Holds a fan motor over its impeller and guides the air out, in a window cleaning robot. 50,000 a year. Millimetres from the fan's axis; z from the deck below.
- Deck bosses, Ø5.8, tops at z 16.2: (30, 30.5), (-42.5, 24) and half a turn on. Foam 2 thick covers the deck; squeeze 0.6.
- Impeller Ø68, from z 3.6 to 14.8. Its eye must stay centred on a fixed nozzle with 0.7 clearance.
- Motor: face at z 20.6, boss Ø10, three M2.5 holes on Ø19, 55 W, 22,000 rpm. Driver board Ø40, rotor Ø32, top 15 above the face. It needs cooling air.
- Air must leave on two opposite sides, along +y at +x and along -y at -x.
- Loose leads must not reach the rotor. A pierced cap with two screws, 25.2 from the axis, closes the top at z 36.8.
- A board 16 wide lies at z 39, along y over the axis. The heads of the cap's screws rise past it, so they must stand beside it.

A hot motor at 22,000 rpm sits on this part, so it is moulded in glass-filled nylon, which keeps its shape better than plain ABS.

A 1.8 mm plate rests on the four bosses. From it hang two half-round walls of radius 39.6 mm, shifted 4.2 mm to opposite sides. They run from 1.4 mm off the impeller to 9.8 mm, and leave one outlet on each side.

Centring can't rely on screw holes. At each boss a pair of cheeks grips with 0.05 mm of play. All pairs point at the axis, so the eye stays central however the mouldings shrink.

The motor's seat is a raised cone 2 mm thick. Six 3.6 mm holes round it let the impeller's back draw cooling air through the motor. A ring of 42 mm bore keeps leads off the rotor, with four slots for the motor's lead and air. A fork on the plate gathers passing leads.

The model, in build123d:

```python
"""Fan housing. The deck is at z = 28 here, so every z is 28 more than in the brief."""

import math
from build123d import *

WALL, THIN_WALL, RIB, DRAFT = 2, 1.8, 1.2, 1
SCREW_L = 8
PILOT_R, CLEAR_R, BOSS_R = 1.15, 1.7, 3.2  # a 2.9 mm self-tapping screw's pilot, clearance hole and boss
GASKET_T = 2
GASKET_SQUEEZE = 0.6
DECK_Z = 28
VOLUTE_R, VOLUTE_OFFSET, FAN_TOP, FAN_SEAT_Z = 39.6, 4.2, 46, 48.6
FAN_SCREWS = [(30, 30.5), (-42.5, 24), (-30, -30.5), (42.5, -24)]
FAN_BOSS = 10
FAN_PCD = 19
GUARD_R, GUARD_T, GUARD_TOP, GUARD_SLOT, FAN_LEAD_ANGLE = 21, 1.7, 64.8, 4, 110  # the ring that keeps the leads off the rotor
CAP_SCREW_R = 25.2
CAP_ANGLE = FAN_LEAD_ANGLE + 45
COOLING_R, COOLING_AT = 1.8, 18.2  # holes by which the impeller's back draws air through the motor
CHEEK_H, CHEEK_PLAY = 4.5, 0.05  # cheeks that centre the housing on its bosses
CLIP_AT, CLIP_GAP, CLIP_H = (-30, 0), 9, 13  # the fork that gathers the leads


def lean(height, draft=DRAFT):
    return abs(height) * math.tan(math.radians(draft))


def turned(*profile):
    """A closed profile of (r, z) points, revolved about z."""
    return Solid.revolve(Face(Wire.make_polygon([(r, 0, z) for r, z in profile])), 360, Axis.Z)


def post(r, tip, root, draft=0.8):
    """A boss or core pin of radius r at its tip."""
    return turned((0, tip), (r, tip), (r + lean(tip - root, draft), root), (0, root))


def pilot(mouth, floor):
    """A drafted hole for a self-tapping screw."""
    return post(PILOT_R + 0.04 - lean(mouth - floor, 0.7), floor, mouth, 0.7)


def blade(x0, x1, width, tip, root, draft=0.7):
    """A straight drafted rib along x, of that width at its tip."""
    rings = [Wire.make_polygon([(x0 - g, -width / 2 - g, z), (x1 + g, -width / 2 - g, z), (x1 + g, width / 2 + g, z), (x0 - g, width / 2 + g, z)])
             for z, g in ((tip, 0), (root, lean(tip - root, draft)))]
    return Solid.make_loft(rings, ruled=True)


def fan_plan(grow, ear):
    """The outline of both volutes, with an ear at each screw."""
    with BuildSketch() as plan:
        SlotCenterToCenter(2 * VOLUTE_OFFSET, 2 * (VOLUTE_R + grow))
        with Locations(*FAN_SCREWS):
            Circle(ear)
        fillet([v for v in plan.vertices() if any(abs(math.dist((v.X, v.Y), p) - ear) < 0.01 for p in FAN_SCREWS)
                and math.hypot(abs(v.X) - VOLUTE_OFFSET, v.Y) < VOLUTE_R + grow + 0.01], 2)
    return plan.sketch


def groove(r0, r1, mouth, floor):
    """A drafted ring from r0 to r1 at z = mouth, thinner at z = floor."""
    d = lean(mouth - floor)
    return turned((r0, mouth), (r1, mouth), (r1 - d, floor), (r0 + d, floor))


under, foot = FAN_TOP - THIN_WALL, DECK_Z + GASKET_T - GASKET_SQUEEZE
with BuildPart() as housing:
    with BuildSketch(Plane.XY.offset(under)):
        add(fan_plan(THIN_WALL + 0.3, 4.8))
    extrude(amount=THIN_WALL)
    wall = turned((VOLUTE_R, under), (VOLUTE_R + 1.6, under), (VOLUTE_R + 1.45, foot), (VOLUTE_R + 0.15, foot)) & Pos(0, -30) * blade(-60, 60, 60, foot, under)
    for turn in (0, 180):  # two volutes, with their outlets on opposite sides
        add(Rot(0, 0, turn) * Pos(VOLUTE_OFFSET, 0) * wall)
    add(post(FAN_PCD / 2 + 5.6, FAN_SEAT_Z, FAN_TOP, 10))
    add(post(FAN_PCD / 2 + 3.6, FAN_SEAT_Z - WALL, under, 10), mode=Mode.SUBTRACT)
    add(post(FAN_BOSS / 2 + 0.05, under, FAN_SEAT_Z, 0), mode=Mode.SUBTRACT)
    with PolarLocations(FAN_PCD / 2, 3):
        add(post(1.45, under, FAN_SEAT_Z, 0), mode=Mode.SUBTRACT)
    with Locations(*FAN_SCREWS):
        add(post(CLEAR_R, under, FAN_TOP, 0), mode=Mode.SUBTRACT)
    near, low = BOSS_R - 0.3 + CHEEK_PLAY, under - CHEEK_H
    side = Face(Wire.make_polygon([(-3, y, z) for y, z in ((near, under), (near + 0.06, low + 1), (near + 0.7, low), (near + 1.3, low), (near + 1.4, under))]))
    cheek = Solid.extrude(side, (6, 0, 0)) & blade(-1.4, 1.4, 12, low, under)
    for x, y in FAN_SCREWS:  # each pair of cheeks points at the axis, so that the eye stays on the nozzle however the two mouldings shrink
        with Locations(Location((x, y, 0), (0, 0, math.degrees(math.atan2(y, x))))), PolarLocations(0, 2):
            add(cheek)
    with PolarLocations(COOLING_AT, 6, 30):  # under the driver's transistors
        add(post(COOLING_R, under, FAN_TOP), mode=Mode.SUBTRACT)
    add(groove(GUARD_R, GUARD_R + GUARD_T, FAN_TOP, GUARD_TOP))
    with PolarLocations(CAP_SCREW_R, 2, CAP_ANGLE):
        add(post(BOSS_R - 0.3, GUARD_TOP, FAN_TOP))
        add(pilot(GUARD_TOP, GUARD_TOP - SCREW_L), mode=Mode.SUBTRACT)
        add(post(1.5, GUARD_TOP - SCREW_L - 1.5, under), mode=Mode.SUBTRACT)
    with PolarLocations(0, 4, FAN_LEAD_ANGLE):  # slots for the motor's lead and its cooling air
        add(blade(GUARD_R - 1, GUARD_R + 2, GUARD_SLOT, FAN_SEAT_Z + 1, GUARD_TOP), mode=Mode.SUBTRACT)
    with Locations(*[(CLIP_AT[0] + s * (CLIP_GAP + RIB) / 2, CLIP_AT[1]) for s in (1, -1)]):
        add(blade(-RIB / 2, RIB / 2, 6, FAN_TOP + CLIP_H, FAN_TOP))

result = housing.part
```
